We need a tiny roller for the return spring of a hand tool, so that the spring's wire doesn't scrape the polished handle it pushes on.

It turns on a straight bar of 1.2 mm round stainless wire. The straight is 3.8 mm long between two bends, which keep the roller on. The bar's axis runs 1.1 mm from the handle's flat, hardened face. With the tool shut, the load is about 4 N and the bar leans about 4° to the face; the roller should still lie flat then. Near the open stop the load falls to about 1 N and the lean reaches 7°.

The travel is some 20 mm along the face at each squeeze. It works damp, with a trace of oil at best, and gets wiped with alcohol. The wire can be fed through it before the second bend is made. Quantity: 100,000 a year, for a cheap product.

A turned bush would need a small bore drilled in every piece. Winding gives the bore for nothing, so the roller is a close coil of 0.4 mm 301 stainless spring wire, made on a spring machine.

The 1.1 mm from bar to face sets the outside at 2.2 mm. Two thicknesses of wire leave a 1.4 mm bore, 0.2 mm over the bar. Across seven turns at 0.41 mm pitch, that play allows a tilt of 0.2/2.87, or 4°, which just covers the bar's lean at full load. At 7° the roller runs on its end turns, which I accept at 1 N.

The coil is 3.3 mm long, so it has about 0.5 mm of end room on the 3.8 mm straight. Its mean diameter is 4.5 times the wire, which winds without trouble. The pitch leaves only 0.01 mm between turns, so the outside runs almost like a plain cylinder.

The part in FreeCAD (millimetres):

```python
"""Roller."""

import FreeCAD as App
import Part
from FreeCAD import Vector

ROLLER_D = 2.2  # 0.2 of play on the wire lets it lie flat on the track when shut
ROLLER_WIRE = 0.4
ROLLER_PITCH = 0.41
ROLLER_TURNS = 7

high = ROLLER_TURNS * ROLLER_PITCH
coil = Part.makeHelix(ROLLER_PITCH, high, (ROLLER_D - ROLLER_WIRE) / 2)
coil.translate(Vector(0, 0, -high / 2))

edge = coil.Edges[0]
start = edge.valueAt(edge.FirstParameter)
tangent = edge.tangentAt(edge.FirstParameter)
profile = Part.Wire(Part.Circle(start, tangent, ROLLER_WIRE / 2).toShape())

result = coil.makePipeShell([profile], True, True)
Part.show(result)
```
